Each rear motor of a quadcopter stands on an arm clamped between two frame plates. Positions are x, y in mm from the middle of the four motors, x outward, y aft.

- M3 clamping screws: (9, -28), (37, -2), (7, 60), (32, 68.5).
- The plates lie 7.5 apart.
- Motor axis: (162, 132). Its foot has four M3 threads on a 19 circle, the first 45 degrees from the line that joins (37, -2) to the motor.
- A 2 mm key must reach a screw on the motor's axis from below.
- A wire cover, 9 wide, lies on top along that same line.
- The opposite arm reaches the centre line too; the two must not overlap.
- Load: 39 N upward at the motor, plus sideways knocks on landing.
- One shape should serve left and right.
- Let the propeller's air pass.
- 3,000 a year.

Two pairs of screws, 70 mm apart at the outer ones, invite an A: one strut to each pair, meeting at the motor. Sideways knocks then go mostly into push and pull, and air passes between the struts. It is routed from 7.5 mm carbon-fibre epoxy sheet. All holes go straight through, so the arm works either way up and serves both sides.

The inner strut is 9 wide, like the wire cover; the shorter rear one is 10. They meet in a 1.6 radius that a small cutter can follow. A 7 mm hole under the motor admits the key. The inner ends stop 0.1 short of the centre line.

Strength settles the material. The shorter strut takes about 27 N at 145 mm. Beside its screw hole that gives 27 x 145 / (6.8 x 7.5²/6) = 61 MPa, about doubled at the hole's edge, against roughly 100 MPa for phenolic laminate. In phenolic the arm would break short of full thrust: 122 MPa is over the limit by about a fifth. So the sheet is carbon-fibre epoxy, with plies at 0, 90 and ±45 degrees, since the struts run askew, and a bending strength of at least 300 MPa along both struts. That leaves a factor of 300 / 122 = 2.5.

The model, in build123d:

```python
"""Rear arm. Turned over, it serves on the right."""

import functools
import math
from build123d import *

ARM_T = 7.5  # carbon-fibre epoxy; phenolic would break beside the hole at TAIL_EAR
REAR_MOTOR = (162, 132)
M3_CLEAR = 3.2
REAR_EAR = (37, -2)
TAIL_EAR = (32, 68.5)
TAIL_SCREW = (7, 60)
ROOT_SCREW = (9, -28)
REAR_STRUT = 9
REAR_BRACE = 10
ARM_GAP = 0.1  # from each arm's inner ends to the centre line
CROTCH_R = 1.6  # where the two struts meet
MOTOR_PAD = [(-9.5, 11.2, 3.5), (0, 9.6, 8), (12.4, 12, 3), (9.4, 0, 8), (12.4, -12, 3), (0, -9.6, 8), (-9.5, -11.2, 3.5)]  # along and across the strut
MOTOR_PCD, MOTOR_HOLE = 19, 7  # motor foot: four M3 on a 19 circle


def rounded(corners):
    """A face through corners (x, y, radius)."""
    with BuildSketch() as face:
        Polygon(*[c[:2] for c in corners], align=None)
        for x, y, radius in corners:
            if radius:
                fillet(face.vertices().sort_by_distance((x, y, 0))[0], radius)
    return face.sketch


def heading(a, b):
    return math.degrees(math.atan2(b[1] - a[1], b[0] - a[0]))


def step(origin, angle, along, across=0.0):
    c, s = math.cos(math.radians(angle)), math.sin(math.radians(angle))
    return origin[0] + along * c - across * s, origin[1] + along * s + across * c


def meet(a, angle_a, b, angle_b):
    """Where two lines cross."""
    run = math.dist(a, b) * math.sin(math.radians(angle_b - heading(a, b))) / math.sin(math.radians(angle_b - angle_a))
    return step(a, angle_a, run)


REAR_WAY, REAR_BRACE_WAY = heading(REAR_EAR, REAR_MOTOR), heading(TAIL_EAR, REAR_MOTOR)


def motor_screws(motor, way):
    return [step(motor, way + 45 + 90 * k, MOTOR_PCD / 2) for k in range(4)]


REAR_ARM_HOLES = [ROOT_SCREW, REAR_EAR, TAIL_SCREW, TAIL_EAR, *motor_screws(REAR_MOTOR, REAR_WAY)]


def arm(corners, holes, motor):
    with BuildPart() as body:
        with BuildSketch():
            add(rounded(corners))
        extrude(amount=ARM_T)
        with Locations(*holes):
            Hole(M3_CLEAR / 2)
        with Locations(motor):
            Hole(MOTOR_HOLE / 2)
    return body.part


strut, brace = functools.partial(step, REAR_MOTOR, REAR_WAY), functools.partial(step, REAR_MOTOR, REAR_BRACE_WAY)
crotch = meet(strut(0, REAR_STRUT / 2), REAR_WAY, brace(0, -REAR_BRACE / 2), REAR_BRACE_WAY)
tail_out, tail_in, root_out, root_in = brace(-161, REAR_BRACE / 2), brace(-164, -REAR_BRACE / 2), strut(-225, -REAR_STRUT / 2), strut(-197, REAR_STRUT / 2)
corners = [(ARM_GAP, tail_out[1], 1), (*tail_out, 20), (*brace(-16, REAR_BRACE / 2), 2), *((*strut(u, v), r) for u, v, r in MOTOR_PAD[1:]), (*strut(-19, -REAR_STRUT / 2), 8),
           (*root_out, 6), (ARM_GAP, root_out[1], 1), (ARM_GAP, root_in[1], 1), (*root_in, 6), (*crotch, CROTCH_R), (*tail_in, 20), (ARM_GAP, tail_in[1], 1)]

result = arm(corners, REAR_ARM_HOLES, REAR_MOTOR)
```
